Two half-shells form the round body of an indoor robot and meet in a seam on each flank. Behind each seam a part holds both of them to the deck.

Heights are from the deck's top, distances from the robot's upright axis.

- Deck: two M4 threads at 195 mm, 10 mm to either side of the seam.
- Shells: flat pads bear at 216 mm. M4 screws come from outside at heights of 225, 375 and 525 mm, 10 mm to either side of the seam. Their ends reach in to 210.5 mm.
- A shelf is fixed to the part's inner side at 266 mm by one M4 screw on the seam's line, and steadies it there.
- The shells' inside is round, of 217 mm radius. From 302 mm up, a door sweeps past inside at 206 mm.
- Someone leaning on the flank puts 46 N on the part at its upper screws, inward.
- 6,000 a year; no nuts can be reached.

Between the door and the pads there are only 10 mm, so the part is a flat strip and not a profile. I take 4 mm of S235, laser-cut and bent once into an L with a 30 mm foot. It leaves 6 mm to the door, and 4.7 mm at the ends of the shells' screws, which stand out of it by 1.5 mm. With no nuts within reach, the shells' screws go into M4 threads in the strip, and 4 mm gives them nearly six turns.

The shells' curve sets the width. At 36 mm the outer corners lie at √(216² + 18²) = 216.7 mm, just inside 217.

Above the shelf the strip stands free for 259 mm. Through the threaded hole there, its modulus is 32 × 4² / 6 = 85 mm³, so 46 N gives 140 MPa, against a yield of 235. Alone it would bend by at least 7 mm, more than the 4.7 mm between the upper screws' ends and the door. The shells have to stiffen it, which is to be tested. The strip ends 15 mm above the upper screws and is zinc plated.

The model, in CadQuery:

```python
"""Side rail. Its z counts from the floor; the deck's top is at z = 200."""

import cadquery as cq

SHELL_WALL = 4
WAIST_R = 221
DECK_Z = 200
SHELF_TAB_Z = 466
RAIL_X, RAIL_T, RAIL_W, RAIL_FOOT_X = WAIST_R - SHELL_WALL - 1, 4, 36, 195
SHELL_SCREW_Y, SHELL_SCREW_Z = 10, (425, 575, 725)


def bent_strip(start, x, z, top, t, width):
    """An L-shaped strip with its outer faces at x and z, bent at an inside radius of one thickness."""
    return (
        cq.Workplane("XZ")
        .moveTo(start, z)
        .lineTo(x - 2 * t, z)
        .tangentArcPoint((x, z + 2 * t), relative=False)
        .lineTo(x, top)
        .lineTo(x - t, top)
        .lineTo(x - t, z + 2 * t)
        .tangentArcPoint((x - 2 * t, z + t), relative=False)
        .lineTo(start, z + t)
        .close()
        .extrude(width / 2, both=True)
    )


rail = bent_strip(RAIL_FOOT_X - 9, RAIL_X, DECK_Z, SHELL_SCREW_Z[-1] + 15, RAIL_T, RAIL_W)

foot_holes = (
    cq.Workplane("XY", origin=(RAIL_FOOT_X, 0, DECK_Z))
    .pushPoints([(0, s * SHELL_SCREW_Y) for s in (-1, 1)])
    .circle(4.5 / 2)
    .extrude(RAIL_T)
)
screw_holes = (
    cq.Workplane("YZ", origin=(RAIL_X, 0, 0))
    .pushPoints([(s * SHELL_SCREW_Y, h) for s in (-1, 1) for h in SHELL_SCREW_Z] + [(0, SHELF_TAB_Z)])
    .circle(4 / 2)
    .extrude(-RAIL_T)
)

result = rail.cut(foot_holes).cut(screw_holes)
```
